When a swing arm comes down, it lands on a bar that sticks out sideways from a gripper jaw. That bar is your part. By moving the jaw, the bar then pushes the arm to the angle wanted.

It is held at one end only, in an aluminium bracket 20 thick with a 15.00 mm reamed bore right through. The arm's tube crosses the bar at a right angle, with its centre 115 mm from the bracket's outer face. The tube wears a polyurethane sleeve of 23 mm outside diameter, which rubs across the bar as the angle changes.

If the arm jams, the jaw's drive, held by its torque limit, pushes with up to 1300 N across the bar. It may not bend for good, as the arm's angle depends on it. The air is dry and dusty. Fifty are needed each year.

This is a cantilever with a hard limit on bending, so the root decides. At 1300 N the stress there is 1300 x 115 / (pi x 15.045^3 / 32) = 447 MPa. Aluminium 7075, which yields at about 500, would leave almost nothing; 42CrMo4 bar in the hardened and tempered state has room.

The bar is 5/8 in stock, 15.875 mm, 157 long. One end is turned to 15.045 over 20 mm, a press fit of 0.045 in the bracket, and the small shoulder sets its depth. The seat fills the bore, so no screw or thread weakens the root.

The free 137 mm reach 22 past the tube's centre, so the whole 23 mm sleeve lands on the bar. Both ends have 0.5 mm chamfers. Nickel plating gives the sleeve a smooth, rust-free surface to rub on.

CAD program (CadQuery, mm):

```python
"""Long rest bar."""

import cadquery as cq

REST_D, REST_L, REST_ROOT, REST_PRESS = 15.875, {"Long": 157, "Short": 62}, 15, 0.045  # 5/8 in bar
REST_PLATE_T = 20


def rooted_rod(d, length, root_d, root_l):
    """A rod with a press seat at z = 0."""
    r, root = d / 2, root_d / 2
    return (
        cq.Workplane("XZ")
        .polyline([(0, 0), (root - 0.5, 0), (root, 0.5), (root, root_l), (r, root_l), (r, length - 0.5), (r - 0.5, length), (0, length)])
        .close()
        .revolve(360, (0, 0, 0), (0, 1, 0))
    )


length = REST_L["Long"]

bar = rooted_rod(REST_D, length, REST_ROOT + REST_PRESS, REST_PLATE_T)

result = bar
```
